This is the inner, sliding half of a prosthetic shin that lengthens by 75 mm. Datum: its lower end, z = 0, on the leg's axis; x to the toe.

1. Below, a rubber tongue 29.9 mm (x) by 27 rises to z 31.1, with 3.5 mm radii at its root. Two M5 screws cross along x at z 7.4 and 19.7; their nuts, 8 mm across flats, sit at the back and must not turn.
2. At toe-off the lower face lands on a plate at x 15 to 18 with 2.9 kN.
3. The outer shin's octagonal bore is 40.9 mm across the main flats and 43.5 across the slanting ones. Its end, chamfered 1.7 mm inside, comes down to z 35.8, and rises 75. It must not rotate.
4. An M16 screw comes down the axis to z 35. Its threaded insert, M22 × 1.5 outside and 22 long, sits at z 154.5 to 176.5.
5. An M4 clamp screw from the back travels z 76.8 to 151.8. It presses on a strip 7 mm wide at most, whose base lies at x −14.45.

Bending 48 N m. 50 a year.

With 48 N m on a slim slide, I choose polycarbonate, milled from plate: it is tough, and the sliding faces come out flat and true. The slide is an octagon, 40.5 mm across its main flats, which leaves 0.2 mm play a side and cannot turn.

Below it, a 45 × 46.1 mm collar, 35.5 high, surrounds the tongue's pocket and gives the landing face its area. A 3 mm blend joins collar and slide. A slot 8.2 mm wide holds both nuts.

The groove for the clamp strip is 5.8 mm deep and 83 long, and its upper end also stops the slide when it is fully out. The 26 mm bore for the screw lies 1.8 mm forward. That leaves 3.2 mm of wall under the groove; a central bore would leave 1.4.

The top is tapped for the insert, which keeps it square. The slanting faces are cut back 3 mm where they never leave the outer shin. At that waist the modulus is about 4.1 cm³, so the full moment gives 12 MPa.

The part in CadQuery (millimetres):

```python
"""Inner shin."""

import math
import cadquery as cq

BED_EDGE, LEAD_IN = 0.4, 0.8  # chamfers at the mouth of the insert's thread, and round the slide's upper end
BLOCK_Z = 46
BLOCK_T = 29.9
BLOCK_H = 56.1
TONGUE_W = 27
TONGUE_PLAY = 0.1
COLLAR_HOLES = [(0, 78.4), (0, 90.7)]
M5_HOLE = 5.3
INNER_Z, INNER_H = 71, 176.5
COLLAR_X, COLLAR_Y, COLLAR_H, COLLAR_R, COLLAR_EDGE, COLLAR_BLEND = 45, 46.1, 35.5, 17.5, 1.5, 3
POCKET_X, POCKET_Y, POCKET_H = BLOCK_T + 2 * TONGUE_PLAY, TONGUE_W + 2 * TONGUE_PLAY, BLOCK_Z + BLOCK_H - INNER_Z  # for the block's tongue
RELIEF_Y, RELIEF_R, RELIEF_H = 33.2, 4.2, 4.5  # the pocket is this wide in its corners, and at its mouth for the tongue's root
NUT_SLOT_W, NUT_SLOT_END, NUT_SLOT_DEPTH = 8.2, 1.6, 2  # holds both collar nuts against turning
SLIDE_AF = 40.5
SLIDE_CORNER = 10
SLIDE_DIAGONAL = (SLIDE_AF - SLIDE_CORNER) / math.sqrt(2)
INNER_BORE, INNER_BORE_X = 26, 1.8  # it lies forward, which leaves a thick wall under the lock screw
WAIST_SPAN, WAIST_DEPTH = (122, 167), 3  # the slanting faces are cut back where they never leave the outer shin
KEY_INSERT_D = 22
KEY_INSERT_L = 22
TRAVEL, SHUT = 75, 2.2  # the whole slide, and what is left of it inward
LOCK_D = 4
LOCK_GROOVE_W, LOCK_GROOVE_DEPTH, LOCK_GROOVE_R, LOCK_GROOVE_L = 7, 5.8, 3, TRAVEL + 2 * LOCK_D
SHIN_Z = 109
LOCK_H = 41
LOCK_GROOVE_H = SHIN_Z + LOCK_H - INNER_Z + TRAVEL - SHUT + (LOCK_D - LOCK_GROOVE_L) / 2  # the groove's middle on the inner shin


def rounded_rect(width, height, radius):
    return cq.Sketch().rect(width, height).vertices().fillet(radius)


def tongue_pocket():
    return (
        cq.Sketch()
        .rect(POCKET_X, RELIEF_Y - 2 * RELIEF_R)
        .rect(POCKET_X - 2 * RELIEF_R, POCKET_Y)
        .rarray(POCKET_X - 2 * RELIEF_R, RELIEF_Y - 2 * RELIEF_R, 2, 2)
        .circle(RELIEF_R)
        .reset()
        .clean()
    )


def nut_slot():
    (_, low), (_, high) = COLLAR_HOLES
    return (
        cq.Workplane("YZ", origin=(-COLLAR_X / 2, 0, (low + high) / 2 - INNER_Z))
        .slot2D(high - low + 2 * NUT_SLOT_END + NUT_SLOT_W, NUT_SLOT_W, 90)
        .extrude(NUT_SLOT_DEPTH)
    )


def slide_waste():
    """What the collar's section loses to the slide's eight faces; each blends into the collar."""
    waste = []
    for k in range(8):
        cut = (
            cq.Workplane(origin=(SLIDE_DIAGONAL if k % 2 else SLIDE_AF / 2, 0, COLLAR_H))
            .box(COLLAR_R, COLLAR_Y, INNER_H, centered=(False, True, False))
            .edges("<X and <Z")
            .fillet(COLLAR_BLEND)
        )
        waste.append(cut.rotate((0, 0, 0), (0, 0, 1), 45 * k))
    return waste


def waist_waste():
    low, high = WAIST_SPAN
    cut = (
        cq.Workplane(origin=(SLIDE_DIAGONAL - WAIST_DEPTH, 0, low))
        .box(COLLAR_R, COLLAR_Y, high - low, centered=(False, True, False))
        .edges("|Y and <X")
        .fillet(COLLAR_BLEND)
    )
    return [cut.rotate((0, 0, 0), (0, 0, 1), 45 + 90 * k) for k in range(4)]


collar = rounded_rect(COLLAR_X, COLLAR_Y, COLLAR_R)
mouth = rounded_rect(POCKET_X, RELIEF_Y, RELIEF_R)
groove = rounded_rect(LOCK_GROOVE_W, LOCK_GROOVE_L, LOCK_GROOVE_R)

shin = cq.Workplane().placeSketch(collar).extrude(INNER_H).faces("<Z").edges().fillet(COLLAR_EDGE)
for cut in slide_waste() + waist_waste():
    shin = shin.cut(cut)
shin = shin.faces(">Z").edges().chamfer(LEAD_IN)

shin = (
    shin.cut(cq.Workplane().placeSketch(mouth).extrude(RELIEF_H))
    .cut(cq.Workplane().placeSketch(tongue_pocket()).extrude(POCKET_H))
    .cut(cq.Workplane(origin=(INNER_BORE_X, 0, 0)).circle(INNER_BORE / 2).extrude(INNER_H - KEY_INSERT_L))
)

collar_holes = (
    cq.Workplane("YZ")
    .pushPoints([(y, z - INNER_Z) for y, z in COLLAR_HOLES])
    .circle(M5_HOLE / 2)
    .extrude(COLLAR_X, both=True)
)
shin = shin.cut(collar_holes).cut(nut_slot())

shin = (
    shin.faces(">Z")
    .workplane(origin=(0, 0, INNER_H))
    .cskHole(KEY_INSERT_D, KEY_INSERT_D + 2 * BED_EDGE, 90, depth=KEY_INSERT_L + 1)
)

result = shin.cut(
    cq.Workplane("YZ", origin=(-SLIDE_AF / 2, 0, LOCK_GROOVE_H)).placeSketch(groove).extrude(LOCK_GROOVE_DEPTH)
)
```
